Could you do the link between shoulder and elbow of our welding robot? It spans 204 mm between two identical end flanges, each 80 mm across where it meets you. Each flange has a pilot of 64.94 mm, 3 mm long. Eight M4 screws on a 72 mm circle, first at 22.5°, reach 9 mm past the joint face. A 3 mm dowel sits at 180° on the same circle, standing 3.5 mm out of your end face. Both dowels are on the same side.

A hose guide grips the outside with an 80 mm band, 22 mm wide, centred 104 mm from one end. Power and data wires run through the middle. The shoulder drive can put 217 N m of bending into it, and every gram here loads that drive. It lives in a workshop with spatter about. 300 a year.

Flanges and hose band fix the outside at 80 mm, so the weight is in the wall. A plain tube thick enough for the screws would be 8 mm all along. I keep that thickness only in a 14 mm collar at each end and bore the 176 mm between to a 2.5 mm wall, which saves about 0.57 kg.

At 217 N m the thin part sees 217,000 / 11,400 = 19 MPa, little for 6061-T6, and the large diameter keeps it stiff.

It is turned from thick-walled tube. The boring bar goes in through the 64 mm collars and needs only 5.5 mm of side reach. Each end has a 65 mm seat, 4 mm deep, so the 3 mm pilot never bottoms and the end faces meet. The M4 holes are 11 mm deep and stay inside the collar. One dowel hole at each end clocks the two joints to each other.

The part in CadQuery (millimetres):

```python
"""Upper arm tube."""

import cadquery as cq

UPPER_ARM = 420
TUBE_SCREWS = 8
COUPLING_START = 22.5
DOWEL_D = 3
DOWEL_DEPTH = 4.5


class Large:
    port_x = 74
    m = 4  # screws
    link_d, link_bore, link_wall, link_flange_h = 80, 64, 2.5, 34  # the link tube at this size's port


LARGE = Large()
LINK_PILOT, LINK_THREAD, LINK_COLLAR = 3, 11, 14
UPPER_TUBE = UPPER_ARM - 2 * (LARGE.port_x + LARGE.link_flange_h)


def tube_collar(j, end, inward):
    """The corners of a tube's thick end, from its outside to the thin wall behind; it takes a flange's pilot and screws."""
    r, bore, seat, step, collar = j.link_d / 2, j.link_bore / 2, (j.link_bore + 1) / 2, end + inward * (LINK_PILOT + 1), end + inward * LINK_COLLAR
    return [(r, end), (seat, end), (seat, step), (bore, step), (bore, collar), (r - j.link_wall, collar)]


j = LARGE
hole_r = (j.link_d + j.link_bore) / 4

tube = (
    cq.Workplane("XZ")
    .polyline([*tube_collar(j, UPPER_TUBE, -1), *reversed(tube_collar(j, 0, 1))])
    .close()
    .revolve(360, (0, 0), (0, 1))
    .faces("<Z or >Z")
    .edges()
    .chamfer(0.3)
)

screws = (
    cq.Workplane("XY")
    .polarArray(hole_r, COUPLING_START, 360, TUBE_SCREWS)
    .circle(j.m / 2)
    .extrude(LINK_THREAD)
)
dowel = cq.Workplane("XY").center(-hole_r, 0).circle(DOWEL_D / 2).extrude(DOWEL_DEPTH + 1)
holes = screws.union(dowel)

result = tube.cut(holes).cut(holes.mirror("XY", (0, 0, UPPER_TUBE / 2)))
```
